Each of a robot's two thigh covers has a raised panel, which is to be framed by a thin orange accent without a light.

- Seen from the side, the cover's outline has two round ends, radius 69 at the knee and 76 at the hip, with centres 380 mm apart. They are joined by a bowed front of radius 3,500 and a hollow back of radius 650.
- The frame lies on a flat band that follows this outline, from 15 to 26 mm inside it. The panel begins at the inner edge.
- The left and right covers are mirror images.
- The colour must go through the material, so that scratches do not show.
- No load beyond wiping and light knocks, indoors.
- Robots built: 50 a year, so 100 frames.

The band is flat, so the frame can be too. I cut it by laser from 2 mm acrylic sheet coloured right through, which needs no paint and comes off the machine with a clean edge.

It runs from 20 to 25 mm inside the cover's outline. That leaves 1 mm to the panel, so tolerances do not make it ride up, and about 5 mm to the cover's rounded shoulder, so all of it lies on the flat.

It has no holes, steps or bevels. Both faces are therefore alike, and turned over it fits the mirrored cover: one part number serves both sides. It is bonded on, as a strip 5 mm wide leaves hardly any room for screws.

CAD program (CadQuery, mm):

```python
"""Thigh trim."""

import math
import cadquery as cq

THIGH = 380
HIP_R, KNEE_R = 76, 69  # ends of the thigh's sides
THIGH_FRONT_R, THIGH_BACK_R = 3500, 650  # its bowed front and hollow back


def thigh_outline(inset=0.0):
    """The side of the thigh, from the knee's centre, with x to the back and y up to the hip: two round ends, a bowed front and a hollow back."""
    def centre(to_knee, to_hip):
        z = (to_knee**2 - to_hip**2 + THIGH**2) / (2 * THIGH)
        return cq.Vector(math.sqrt(to_knee**2 - z**2), z)

    knee, middle, hip = cq.Vector(0, 0), cq.Vector(0, THIGH / 2), cq.Vector(0, THIGH)
    front, back = centre(THIGH_FRONT_R - KNEE_R, THIGH_FRONT_R - HIP_R), centre(THIGH_BACK_R + KNEE_R, THIGH_BACK_R + HIP_R)
    on_front = [front + (p - front).normalized() * (THIGH_FRONT_R - inset) for p in (knee, middle, hip)]
    on_back = [back + (p - back).normalized() * (THIGH_BACK_R + inset) for p in (hip, middle, knee)]
    return (
        cq.Workplane("XY")
        .moveTo(on_back[2].x, on_back[2].y)
        .threePointArc(on_back[1], on_back[0])
        .threePointArc((0, THIGH + HIP_R - inset), on_front[2])
        .threePointArc(on_front[1], on_front[0])
        .threePointArc((0, inset - KNEE_R), on_back[2])
        .close()
    )


TRIM_T = 2


def make_thigh_trim():
    """An unlit strip round the raised panel; turned over, it serves the other side."""
    return thigh_outline(20).extrude(TRIM_T).cut(thigh_outline(25).extrude(TRIM_T))


result = make_thigh_trim()
```
